One lever under the floor of a thermal cycler's lift-off heating unit must lock or free four posts of the base together, and this part carries its motion to them. From the lever's pivot (mm, y to the rear) the posts stand at (±128, −216 and 9) and four guide studs on the floor at (±128, −196.5 and 28.5), all with 18 mm heads over 13 mm necks; the studs' necks are 2.7 long, and the lever's 4 mm pin runs on a 14 mm radius, 52° to each side of the x axis, with the posts locked when it is in front. The pivot screw's 10 mm head, the heat sink (214 × 150, centred at y −106), a connector (90 × 20, at y −226) and the lever's knob (30 mm across, all of it behind y 66) pass through the same plane, lifting all 18.75 kg by the heating unit puts up to 46 N on each post, and 3,000 are made a year.

All four posts have to lock in one movement, round a heat sink that fills the middle. The part is therefore a flat fork, laser-cut from 2.5 mm galvanised steel, with 30 mm arms that pass the sink 6 mm clear. Its open front leaves room for the connector.

The lever's pin moves 2 × 14 × sin 52° = 22 mm fore and aft. With the posts free, the rear bar stands 3 mm from the lever's knob. Each arm has two keyholes: a 20 mm opening lets a post's head through, and a 13.4 mm slot then runs under it, with 2.3 mm of overlap on each side. The slots reach on to the guide studs, which are also fitted through the openings.

A tongue on the rear bar has a 4.4 mm cross slot, in which the pin can move sideways as it swings. The tongue passes the pivot screw's head by 1.2 mm.

Post and stud are 19.5 mm apart. At the weakest section, 10 mm of steel beside an opening, the stress is at most 46 × 19.5 / (10 × 2.5² / 6) = 86 MPa.

CAD program (CadQuery, mm):

```python
"""Lock slide. A fork round the heat sink. Its four keyholes go under the heads of the posts; the lever's pin runs in the slot of its tongue.
Drawn with the posts locked; the origin lies 461 mm in front of the lever's pivot, at the slide's underside."""

from math import radians, sin
import cadquery as cq

POST_X = 128
POST_D = 18
NECK_D = 13
POSTS = [(x, y) for x in (-POST_X, POST_X) for y in (245, 470)]
LEVER_SET = 52
PIVOT_Y = 461
YOKE_R = 14
SLIDE_T = 2.5
STUD_Y = 19.5
YOKE_Y = PIVOT_Y - YOKE_R * sin(radians(LEVER_SET))
SLIDE_TRAVEL = 2 * YOKE_R * sin(radians(LEVER_SET))


def pad(size, r, spot):
    """Rectangle with round corners, as thick as the slide."""
    return (
        cq.Workplane("XY")
        .box(*size, SLIDE_T, centered=(True, True, False))
        .edges("|Z")
        .fillet(r)
        .translate((*spot, 0))
    )


front, back, arm, bar = 207, 502, 30, 25

keyholes = (
    cq.Workplane("XY")
    .pushPoints([(x, y - 1) for x, y in POSTS])
    .slot2D(2 * (STUD_Y + 1.5) + NECK_D + 0.4, NECK_D + 0.4, 90)
    .extrude(SLIDE_T)
)
heads = (
    cq.Workplane("XY")
    .pushPoints([(x, y - SLIDE_TRAVEL) for x, y in POSTS])
    .circle((POST_D + 2) / 2)
    .extrude(SLIDE_T)
)

result = (
    pad((2 * POST_X + arm, back - front), 3, (0, (front + back) / 2))
    .cut(pad((2 * POST_X - arm, 400), 3, (0, back - bar - 200)))
    .union(pad((20, 40), 2, (16.2, YOKE_Y + 12)))
    .cut(pad((2 * YOKE_R + 6, 4.4), 2, (0, YOKE_Y)))
    .cut(keyholes)
    .cut(heads)
)
```
